Each side of a small white outdoor vehicle ends in a flat, vertical, painted steel skirt, and a dark accent is wanted just ahead of a small window near its rear. Take the window's lower front corner as datum; the window is 18 mm high. The skirt's lower edge runs level at 18 mm up until 71 mm ahead of the datum, then slopes down to 2 mm below it at 22 mm ahead. The skirt bends inward from 29 mm up. The accent carries no load, but sees sun, rain and cleaning cloths. The two sides are mirror images, and 400 accents are needed a year.

Nothing pulls on this piece, so what counts is that it keeps its colour and stays stuck. ASA stands sunlight well and is dark right through, so scratches don't show white. It is laser-cut from 1 mm sheet and glued on.

Along the slope, the outline follows the skirt about 1 mm inside its edge, where a cloth is less likely to catch it. It stops 2 mm short of the window, and its top lies 19.5 mm above the datum, well below the bend, so the sheet stays flat. Toward the front it narrows to 1.5 mm.

Because it is flat and has no front or back, one cut shape serves both sides of the vehicle: it is simply turned over.

The part in CadQuery (millimetres):

```python
"""Short trim.

y points to the vehicle's rear and z up; the window's lower front corner lies at y = 386, z = 288. x = 0 is the middle of the sheet.
"""

import cadquery as cq

TRIM_T = 1
SHORT_TRIM = [(317, 307.5), (317, 306), (364, 287), (384, 287), (384, 307.5)]


result = cq.Workplane("YZ").polyline(SHORT_TRIM).close().extrude(TRIM_T / 2, both=True)
```
